- Covers a valve driver board inside a robot's dry hull, and carries a power converter and a tilt sensor.
- Datum: centre of the underside; X forward, Y left, Z up.
- Rests on four pillars with M3 threads at X ±43, Y ±62. The box below is 110 × 186 outside.
- Converter on top: 300 g, 32 high, feet 3 thick with holes for M4 at X ±32, Y -12. It passes about 200 W and sheds its loss through its base.
- Tilt sensor on top: 60 g, holes for M4 at X ±24, Y 52. It must not shift against the hull.
- Three leads rise from board plugs at X -42, Y -27, -4 and 23.
- The hull's lid is 46.9 above the pillars.
- Fitted from above, with no access underneath once in place.
- 60 a year.

With no access from below, the converter and sensor can't have loose nuts, so the plate itself is tapped M4. It is 5 mm thick, which gives seven turns of thread and takes the full reach of an M4 × 8 screw through a 3 mm foot.

Aluminium 5052 spreads the converter's heat and needs no paint in a dry hull. The piece is a flat laser-cut blank, 110 × 186, the same outline as the box.

Four 3.4 mm holes meet the pillars. A notch 17 mm deep and 76 long in the rear edge lets the three leads rise straight from their plugs, and leaves 4 mm beside the nearest converter thread. Above the converter, 46.9 - 5 - 32 = 9.9 mm stay free below the hull's lid.

The model, in CadQuery:

```python
"""Box lid."""

import cadquery as cq

SIDES = (-1, 1)  # rear, front
CLEAR = {3: 3.4, 4: 4.5, 5: 5.5, 6: 6.6, 8: 9, 10: 11, 12: 13.5, 16: 17}
BOX_W = 110
BOX_L = 186
BOX_LID_T = 5
BOARD_HOLES = [(x, y) for x in (-43, 43) for y in (-62, 62)]
CONVERTER_AT = (0, -12)
CONVERTER_SCREWS = 32
TILT_AT = (0, 52)
TILT_SCREWS = 24
LID_UNIT_HOLES = [(x + side * span, y) for (x, y), span in ((CONVERTER_AT, CONVERTER_SCREWS), (TILT_AT, TILT_SCREWS)) for side in SIDES]

# way for three leads
lead_way = (
    cq.Workplane("XY")
    .center(-BOX_W / 2, 0)
    .rect(34, 76)
    .extrude(BOX_LID_T)
    .edges("|Z")
    .fillet(5)
)

lid = (
    cq.Workplane("XY")
    .rect(BOX_W, BOX_L)
    .extrude(BOX_LID_T)
    .edges("|Z")
    .fillet(4)
    .cut(cq.Workplane("XY").pushPoints(BOARD_HOLES).circle(CLEAR[3] / 2).extrude(BOX_LID_T))
    .cut(cq.Workplane("XY").pushPoints(LID_UNIT_HOLES).circle(2).extrude(BOX_LID_T))
    .cut(lead_way)
)

result = lid
```
